Solvent vapour from a heated well must not get into the electrical case around it. Please design the seal between the well and the frame above.

All sizes are centred on the well, in mm; heights are from its rim. The rim is flat, 120 × 98 outside and 113 × 91 inside. Insulation surrounds it 0.5 lower, out to a steel tray whose inner walls are 135.4 × 113.4 apart.

The frame's skirt comes down through the middle when the case is closed, and reaches 5.3 below the rim. It measures 109.8 × 87.8 at the rim's height and 109.7 × 87.7 at its lower end, with corners of about 1. Screw heads hang 1.6 above the rim. The well runs at up to 120 °C, and water, alcohols and acetonitrile may splash. We build 1,000 instruments a year, one seal in each.

The seal must bridge the 1.6 mm gap between skirt and well, stay soft at 120 °C and let the skirt slide in from above. A flat silicone frame does this. It is die-cut from 1 mm sheet, which leaves 0.6 mm under the screw heads.

The opening is 109.4 × 87.4 mm. The skirt's lower end is a little over 0.1 mm larger a side, so it enters easily. At the rim's height the grip grows to 0.2 mm a side, and the free lip bends to follow the skirt.

Outside it measures 134 × 112 mm. It covers the rim and the insulation too, and stays 0.7 mm clear of the tray's walls. The frame is about 12 mm wide all round, so it keeps its shape when laid on the rim. Nothing presses it down there, so it is bedded on the rim in a thin, unbroken line of silicone sealant. This stops vapour from creeping under it, and holds it back when the skirt is drawn out.

The model, in CadQuery:

```python
"""Bay seal. Lies on the well's rim and over the insulation; its lip grips the surround's skirt and keeps vapour out of the case."""

import cadquery as cq

BLOCK = (105, 83, 45)
BAY = (BLOCK[0] + 1, BLOCK[1] + 1)
FRAME_WALL = 2
TRAY = (137, 115, 55)
BAY_SEAL_T, BAY_SEAL_GRIP = 1, 0.3


def bay_seal_blank(length, width):
    return (
        cq.Workplane("XY")
        .rect(length, width)
        .extrude(BAY_SEAL_T)
        .edges("|Z")
        .fillet(1)
    )


opening = bay_seal_blank(*[side + 2 * (FRAME_WALL - BAY_SEAL_GRIP) for side in BAY])
seal = bay_seal_blank(TRAY[0] - 3, TRAY[1] - 3).cut(opening)

result = seal
```
